1,800 sliding jaws a year for a gripper whose users fit their own fingers. Heights from mounting face, radii from its axis, jaw closed, mm.

1. Travel: 16 outward in a slot 27.5 wide, floor at 77, with a track 10.5 wide at 75.5 for the switch cam. Each side has grooves 5.5 deep at 85.5, 92.5 and 99.5, 3.1 high 16.25 from the middle, 14° flanks.
2. Drive: hook 7 thick, 21 wide, on a web 10 wide, 10 deep, from an arm 21 wide. Its pulling face leans 40° from the axis, R24 at height 88.5, side edges chamfered 0.7. It enters from above.
3. Fingers: face at 111, M10 at R45 and R77, Ø14 sleeves.
4. A fixed plate covers the inner end above 108, to R35.
5. Loads: 207 N m at peak, 180 rated; 4,300 N upward; 3,090 N peak grip, 67 above the finger face.
6. Switch cam: 9.6 wide, 6 long, heights 75.8 to 87.3, its ends moving between R52.3 and R79.7 on an M5 spindle at 83.5. An M6 dog screw at R45 keeps its Ø3.8 tip.

Fingers load this piece in every direction while it slides, so it is 16MnCr5: milled, case-hardened, ground and blackened.

Three ribs a side share the load. They have 0.02 play a flank, of which the slot's anodising takes 0.012, and undercuts 0.3 deep beside them let the grinding wheel run out. The body is 73.5 long, for a long hold in the slot.

The inner end carries a sloping T-slot with 0.04 play on its working faces. Its lips take every outside grip, so their roots are rounded to 0.8. A step down to 102.2 opens the slot's mouth and lets the hook in from above.

Inside R35.6 the top drops to 107.7 and passes under the plate. Outside it, the finger face is flat, 27 wide.

The cam gets a pocket from below with rounded corners. The spindle's bore is drilled from the outer end. The M6 thread lies at the bottom of the inner finger hole, so the keeper screw needs no opening of its own.

CAD program (CadQuery, mm):

```python
"""Base jaw."""

from math import cos, radians, tan
import cadquery as cq

RIM_CHAMFER, EDGE, EDGE_BREAK = 1, 0.5, 0.3
M6 = (6, 1, 5)
M10 = (10, 1.5, 8.5)
RAMP = 40  # from the axis
WEDGE_TOP = 88.5
HOOK_R, HOOK_T, HOOK_W, WEB_W = 24, 7, 21, 10  # the pulling face meets the wedge's top at HOOK_R
HOOK_GROOVE = 10
RAMP_PLAY, HOOK_ROOM, WEB_ROOM = 0.04, 0.3, 1.1  # on working faces, on free ones, and beside the web
MOUTH_R, MOUTH_Z = 18.5, 102.2  # a step in the jaw's nose blunts the lips and lets the hook drop in
LIP_FILLET, MOUTH_FILLET = 0.8, 2  # the roots of the lips and the corner of that step carry every grip
JAW_W, JAW_Z, JAW_TOP = 27, 77.3, 111
JAW_NOSE, JAW_STEP, JAW_END, NOSE_TOP = 12, 35.6, 85.5, 107.7
SLOT_Z = 77
RIB_Z, RIB_PITCH, RIB_COUNT, RIB_T, RIB_OUT, FLANK = 85.5, 7, 3, 3.1, 5.5, 14
RIB_HEIGHTS = [RIB_Z + k * RIB_PITCH for k in range(RIB_COUNT)]
FLANK_PLAY = 0.02  # ground to the measured slot; the anodising takes 0.012 of it, which leaves a jaw 0.03 to each side
UNDERCUT, UNDERCUT_W = 0.3, 2  # the ground flanks run out below the jaw's sides
UNDERCUT_HEIGHTS = [RIB_Z + (k - 0.5) * RIB_PITCH for k in range(RIB_COUNT + 1)]
FINGER_R, FINGER_PITCH = 45, 32
FINGER_HOLES = (FINGER_R, FINGER_R + FINGER_PITCH)
FINGER_TAP, SLEEVE_D, SLEEVE_DEPTH = (M10, 17, 19.5), 14, 4  # finger face: M10 with 14 H7 centring sleeves
SPINDLE_Z = 83.5
CAM_WAY, CAM_WAY_W, CAM_WAY_TOP, CAM_WAY_CORNER = (51, 81), 10, 87.6, 2.2
SPINDLE_HOLE_D = 5.1
JOURNAL_HOLE_D = 4
JOURNAL_FLOOR = 40.8


def tapped(body, points, thread, depth, drilled):
    return body.pushPoints(points).hole(thread[0], depth).pushPoints(points).hole(thread[2], drilled)


def rib_half(y, play=0):
    """Half the height of a guide groove, y from the jaw's middle; less the play, of a rib."""
    return RIB_T / 2 - (y - (JAW_W + RIB_OUT) / 2) * tan(radians(FLANK)) - play


def guide_outline(width, bottom, top, play=0, undercut=0):
    """Section of a jaw or of its slot: three trapezoid ribs a side."""
    body, root, tip = width / 2, width / 2 - undercut, width / 2 + RIB_OUT
    ribs = [(y, z + way * rib_half(y, play)) for z in RIB_HEIGHTS for y, way in ((root, -1), (tip, -1), (tip, 1), (root, 1))]
    if undercut:
        low, high = UNDERCUT_HEIGHTS[0] - UNDERCUT_W / 2, UNDERCUT_HEIGHTS[-1] + UNDERCUT_W / 2
        ribs = [(body, low), (root, low), *ribs, (root, high), (body, high)]
    side = [(body, bottom), *ribs, (body, top)]
    return side + [(-y, z) for y, z in reversed(side)]


def ramp_r(offset, z):
    """Radius, at a height, of the ramp that lies so far outside the hook's pulling face."""
    return HOOK_R + offset / cos(radians(RAMP)) + (WEDGE_TOP - z) * tan(radians(RAMP))


def ramp_band(inner, outer, bottom, top):
    return [(ramp_r(offset, z), z) for offset, z in ((inner, bottom), (outer, bottom), (outer, top), (inner, top))]


jaw = (
    cq.Workplane("YZ", origin=(JAW_NOSE, 0, 0))
    .polyline(guide_outline(JAW_W, JAW_Z, JAW_TOP, FLANK_PLAY, UNDERCUT))
    .close()
    .extrude(JAW_END - JAW_NOSE)
)
plan = (  # lead-in at both ends of the ribs
    cq.Workplane("XY", origin=(JAW_NOSE, 0, 0))
    .box(JAW_END - JAW_NOSE, JAW_W + 2 * RIB_OUT, JAW_TOP, centered=(False, True, False))
    .edges("|Z")
    .chamfer(RIM_CHAMFER)
)
jaw = jaw.intersect(plan)
for r, z in ((JAW_STEP, NOSE_TOP), (MOUTH_R, MOUTH_Z)):  # the nose runs under the centre plate, and steps down again to the T-slot's mouth
    jaw = jaw.cut(cq.Workplane("XY", origin=(0, 0, z)).box(2 * r, 2 * JAW_W, JAW_TOP - z, centered=(True, True, False)))
jaw = jaw.edges(cq.selectors.NearestToPointSelector((MOUTH_R, 0, MOUTH_Z))).fillet(MOUTH_FILLET)
jaw = jaw.faces(">Z").edges().chamfer(EDGE_BREAK)

# sloping T-slot: room for the hook, for its web, and for the arm behind the lips
wide, narrow = HOOK_W / 2 + HOOK_ROOM, WEB_W / 2 + WEB_ROOM
for inner, outer, half in ((-RAMP_PLAY, HOOK_T + RAMP_PLAY, wide), (-HOOK_GROOVE, 0, narrow), (-3 * HOOK_GROOVE, HOOK_ROOM - HOOK_GROOVE, wide)):
    jaw = jaw.cut(
        cq.Workplane("XZ").polyline(ramp_band(inner, outer, SLOT_Z, JAW_TOP)).close().extrude(half, both=True)
    )
lip_roots = [
    jaw.edges(cq.selectors.NearestToPointSelector((HOOK_R, way * wide, WEDGE_TOP))).val() for way in (-1, 1)
]
jaw = jaw.newObject(lip_roots).fillet(LIP_FILLET)

finger_face = cq.Workplane("XY", origin=(0, 0, JAW_TOP))
finger_points = [(r, 0) for r in FINGER_HOLES]
jaw = (
    tapped(jaw.copyWorkplane(finger_face), finger_points, *FINGER_TAP)
    .pushPoints(finger_points)
    .cskHole(SLEEVE_D, SLEEVE_D + 2 * EDGE, 90, SLEEVE_DEPTH)
)

# way for the switch cam, bearings for its spindle, and the set screw's thread under the inner finger hole
cam_way = (
    cq.Workplane("XY", origin=(CAM_WAY[0], 0, JAW_Z))
    .box(CAM_WAY[1] - CAM_WAY[0], CAM_WAY_W, CAM_WAY_TOP - JAW_Z, centered=(False, True, False))
    .edges("|Z")
    .fillet(CAM_WAY_CORNER)
)
jaw = jaw.cut(cam_way)
jaw = (
    jaw.copyWorkplane(cq.Workplane("YZ", origin=(JAW_END, 0, SPINDLE_Z)))
    .pushPoints([(0, 0)])
    .cskHole(SPINDLE_HOLE_D, SPINDLE_HOLE_D + 2 * EDGE, 90, JAW_END - CAM_WAY[1] + CAM_WAY_CORNER)
    .pushPoints([(0, 0)])
    .hole(JOURNAL_HOLE_D, JAW_END - JOURNAL_FLOOR)
)
jaw = tapped(
    jaw.copyWorkplane(finger_face),
    [(FINGER_R, 0)],
    M6,
    JAW_TOP - SPINDLE_Z - JOURNAL_HOLE_D / 2,
    JAW_TOP - SPINDLE_Z,
)

result = jaw
```
